- Core of a shielding-gas regulator: 200 bar enters, and a chamber under a diaphragm holds 3 bar (19 in a fault). 10,000 a year.
- Datum: main axis z toward the bonnet; z = 0 is the plane of four G1/4 fittings, at 0° outlet, 90° gauge, 180° inlet, 270° relief.
- Three fittings have plain ends, 11.3 mm across and 3.5 long, which stop 14 mm from the axis on washers 10.9 x 1. The gauge has a 13 mm EN 837 shank, a 3.2 mm washer and a 5 x 2 mm spigot.
- Seat nut: M12x1, its end at z = 4 on a 10.9 x 1 washer; 14 mm hexagon from z = 12.5 to 16.
- Poppet: 6.4 mm across corners, above a spring 6 mm across that stands from z = -14 to -6.
- Diaphragm: 57 x 1.5, squeezed to 1.2 from z = 18, under a 1 mm ring.
- Bonnet: M62x1.5, mouth at z = 11, lands at z = 20.2.
- Bending at the inlet port: 20 N m.

The shape is a bowl with four radial bosses and a closed hub. I hot forge it in CW617N brass with 4° of draft, since bar would mostly become chips, then machine the diaphragm side and the ports.

Each port seals on its floor, 13 mm from the axis (14.5 for the gauge), so gas stays off the thread and the boss wall. The thread stops 2.1 mm above the floor, where the fittings' plain ends clear the tap's lead. A 5.5 mm hole in the gauge port's floor takes the spigot as the washer yields.

Inlet and gauge meet the 6.5 mm valve bore through 3 mm drillings. Outlet and relief reach the 50 mm chamber through 5 mm drops placed 9.5 mm off the axis, which leaves 3.75 mm of brass beside the high-pressure bore. A 57.4 mm recess centres the diaphragm, and its rim stops the bonnet, so the squeeze doesn't depend on the fitter's hand.

The model, in FreeCAD:

```python
"""Body."""

from math import cos, radians, sin, tan
import FreeCAD as App
import Part
from FreeCAD import Vector

G14_D, G14_CORE = 13.16, 11.8  # ISO 228, the body's ports
M12F_D, M12F_CORE = 12, 11
M62F_D = 62
EDGE = 0.3
HUB_D, HUB_END, HUB_FOOT_D, HUB_FOOT_Z = 19.5, -17.5, 21, -5.3
BOWL_D, BOWL_BACK, BOWL_CROWN, BOWL_CORNER, BOWL_FOOT_D = 50, -4, 2.5, 6, 56.5
RIM_Z = 9
NECK_D, BOSS_D, LIP_D = 14.5, 17.5, 19
BOSS_R, LIP_R, PAD_R = 12.5, 25.5, 29  # where boss and lip begin, and where they end
FORGE_DRAFT, BLEND = 4, 1.5
SPOT_D, PORT_R = 15, 27.5
PORT_FLOOR_R, GAUGE_FLOOR_R = 13, 14.5  # the gauge's port is 13 deep, to EN 837-1
PIP_HOLE_D, PIP_HOLE_L = 5.5, 2  # in that port's floor, to EN 837-1: it clears the gauge's spigot as the washer yields
TAP_ROOM = 2.1
WASHER_T = 1
FACE_Z, CHAMBER_D, CHAMBER_Z = 18, 50, 11.5
RECESS_D, RECESS_RIM_D = 57.4, 60  # this rim centres the diaphragm, and the bonnet lands on it
VALVE_BORE, VALVE_FLOOR, LEDGE_Z = 6.5, -14, 3
INLET_WAY_D, OUTLET_WAY_D, DROP_D, DROP_R = 3, 5.5, 5, 9.5  # gas drillings
HIGH_PORTS, LOW_PORTS = (90, 180), (0, 270)  # gauge and inlet; outlet and relief
CLAMPED_T = 1.2
SLIP_T = 1
FLOORS = {**dict.fromkeys(HIGH_PORTS + LOW_PORTS, PORT_FLOOR_R), HIGH_PORTS[0]: GAUGE_FLOOR_R}
SEAT_NUT_Z = LEDGE_Z + WASHER_T
PLATE_Z = FACE_Z + CLAMPED_T
BODY_TOP = PLATE_Z + SLIP_T


def rod(d, z0, z1, on=App.Placement()):
    """A cylinder from z0 to z1."""
    cylinder = Part.makeCylinder(d / 2, z1 - z0, Vector(0, 0, z0))
    cylinder.Placement = on
    return cylinder


def drilled(d, z0, z1, on):
    """A hole drilled from z1 down to z0, with the point of a 118 degree drill."""
    point = Part.makeCone(0, d / 2, 0.3 * d, Vector(0, 0, z0 - 0.3 * d))
    point.Placement = on
    return rod(d, z0, z1, on).fuse(point)


def rims(body, *circles):
    """The round edges of a body at the given (diameter, z)."""
    return [
        e for e in body.Edges
        if not e.Degenerated and isinstance(e.Curve, Part.Circle)
        and any(abs(2 * e.Curve.Radius - d) < 0.01 and (e.Curve.Center - Vector(0, 0, z)).Length < 0.01
                for d, z in circles)
    ]


def taper(length, angle):
    """What a diameter changes by over a drafted length."""
    return 2 * length * tan(radians(angle))


def radial(angle):
    """A placement whose z runs outward from the piece's axis."""
    outward = App.Rotation(Vector(1, 0, 1), 180)
    return App.Placement(Vector(0, 0, 0), App.Rotation(Vector(0, 0, 1), angle).multiply(outward))


def turned(corners, fillets):
    """A solid of revolution from a closed (r, z) profile, with fillet radii at some of its corners."""
    points = [Vector(r, 0, z) for r, z in corners]
    edges = []
    last = points[0]
    for i in range(1, len(points) - 1):
        corner = points[i]
        radius = fillets.get(corners[i])
        if radius is None:
            edges.append(Part.LineSegment(last, corner).toShape())
            last = corner
            continue
        back = (points[i - 1] - corner).normalize()
        ahead = (points[i + 1] - corner).normalize()
        half = back.getAngle(ahead) / 2
        start = corner + back * (radius / tan(half))
        end = corner + ahead * (radius / tan(half))
        middle = corner + (back + ahead).normalize() * (radius / sin(half) - radius)
        edges.append(Part.LineSegment(last, start).toShape())
        edges.append(Part.Arc(start, middle, end).toShape())
        last = end
    edges.append(Part.LineSegment(last, points[-1]).toShape())
    return Part.Face(Part.Wire(edges)).revolve(Vector(0, 0, 0), Vector(0, 0, 1), 360)


def square(side, z):
    s = side / 2
    return Part.makePolygon([Vector(-s, -s, z), Vector(s, -s, z), Vector(s, s, z), Vector(-s, s, z), Vector(-s, -s, z)])


def port_boss(d, start, end, corner):
    """A round-backed boss along x, whose drafted flanks rise to the body's rim."""
    y, z = d / 2 * cos(radians(FORGE_DRAFT)), -d / 2 * sin(radians(FORGE_DRAFT))
    foot = y + taper(RIM_Z - z, FORGE_DRAFT) / 2
    lean = d / 2 * tan(radians(FORGE_DRAFT))
    waste = Part.Face(Part.makePolygon([
        Vector(-1, -d, -d), Vector(start + lean, -d, -d), Vector(start - 3 * lean, -d, d), Vector(-1, -d, d),
        Vector(-1, -d, -d),
    ])).extrude(Vector(0, 2 * d, 0))
    back = Part.Arc(Vector(0, -y, z), Vector(0, 0, -d / 2), Vector(0, y, z)).toShape()
    flanks = Part.makePolygon([Vector(0, y, z), Vector(0, foot, RIM_Z), Vector(0, -foot, RIM_Z), Vector(0, -y, z)])
    boss = Part.Face(Part.Wire([back] + flanks.Edges)).extrude(Vector(end, 0, 0)).cut(waste)
    inner_face = min(boss.Faces, key=lambda f: f.CenterOfMass.x)
    edges = sorted(inner_face.Edges, key=lambda e: e.CenterOfMass.z)[:-1]  # all but the top one
    return boss.makeFillet(corner, edges)


def add_bosses(body, boss):
    for angle in (0, 90, 180, 270):
        body = body.fuse(boss.rotated(Vector(0, 0, 0), Vector(0, 0, 1), angle))
    return body


def body_forging():
    bowl = turned(
        [(0, BOWL_BACK - BOWL_CROWN), (BOWL_D / 2, BOWL_BACK), (BOWL_FOOT_D / 2, RIM_Z), (0, RIM_Z),
         (0, BOWL_BACK - BOWL_CROWN)],
        {(BOWL_D / 2, BOWL_BACK): BOWL_CORNER},
    )

    def on_bowl(e):
        """Whether an edge is one where a boss runs into the bowl."""
        if e.Degenerated or isinstance(e.Curve, (Part.Line, Part.Circle)):
            return False
        middle = Part.Vertex(e.valueAt((e.FirstParameter + e.LastParameter) / 2))
        return bowl.distToShape(middle)[0] < 1e-3

    body = add_bosses(bowl, port_boss(BOSS_D, BOSS_R, PAD_R + 5, 2)).removeSplitter()
    body = body.makeFillet(BLEND, [e for e in body.Edges if on_bowl(e)])
    body = add_bosses(body, port_boss(LIP_D, LIP_R, PAD_R + 6, 0.7))

    pad_end = 2 * PAD_R - taper(RIM_Z - HUB_END, FORGE_DRAFT)
    pads = Part.makeLoft([square(pad_end, HUB_END), square(2 * PAD_R, RIM_Z)], True, True)
    body = body.common(pads)

    hub = turned(  # hub and rim, with blends that run into the bowl
        [(0, HUB_END), (HUB_D / 2, HUB_END), (HUB_FOOT_D / 2, HUB_FOOT_Z), (BOWL_D / 2 - BOWL_CORNER, BOWL_BACK),
         (BOWL_D / 2, 0), (BOWL_FOOT_D / 2 - 0.1, RIM_Z), (M62F_D / 2, RIM_Z), (M62F_D / 2, FACE_Z), (0, FACE_Z),
         (0, HUB_END)],
        {(HUB_FOOT_D / 2, HUB_FOOT_Z): 2, (BOWL_FOOT_D / 2 - 0.1, RIM_Z): 2, (HUB_D / 2, HUB_END): 0.8},
    )
    body = body.fuse(hub)
    for angle in HIGH_PORTS + LOW_PORTS:
        body = body.fuse(rod(NECK_D, HUB_D / 2 - 2, BOSS_R + 2, radial(angle)))
    return body


def body_blank():
    body = body_forging()
    body = body.makeChamfer((M62F_D - RECESS_RIM_D) / 2, rims(body, (M62F_D, FACE_Z)))
    body = (
        body.fuse(rod(RECESS_RIM_D, FACE_Z, BODY_TOP))
        .cut(rod(RECESS_D, FACE_Z, BODY_TOP))
        .cut(rod(CHAMBER_D, CHAMBER_Z, FACE_Z))
    )
    body = body.makeChamfer(EDGE, rims(body, (CHAMBER_D, FACE_Z), (RECESS_RIM_D, BODY_TOP)))
    return (
        body.cut(rod(M12F_D, SEAT_NUT_Z, CHAMBER_Z))
        .cut(rod(M12F_CORE, LEDGE_Z, SEAT_NUT_Z))
        .cut(rod(VALVE_BORE, VALVE_FLOOR, LEDGE_Z))
    )


body = body_blank()
for angle, floor in FLOORS.items():
    port = radial(angle)
    body = (
        body.cut(rod(SPOT_D, PORT_R, PAD_R, port))
        .cut(rod(G14_D, floor + TAP_ROOM, PORT_R, port))
        .cut(rod(G14_CORE, floor, PORT_R, port))
    )
body = body.cut(drilled(PIP_HOLE_D, GAUGE_FLOOR_R - PIP_HOLE_L, GAUGE_FLOOR_R, radial(HIGH_PORTS[0])))
for angle in HIGH_PORTS:
    body = body.cut(drilled(INLET_WAY_D, INLET_WAY_D / 2, FLOORS[angle], radial(angle)))
for angle in LOW_PORTS:
    body = body.cut(drilled(OUTLET_WAY_D, DROP_R, PORT_FLOOR_R, radial(angle)))
    drop = App.Placement(radial(angle).multVec(Vector(0, 0, DROP_R)), App.Rotation(Vector(0, 0, 1), angle))
    body = body.cut(drilled(DROP_D, 0, CHAMBER_Z, drop))

result = body
Part.show(result)
```
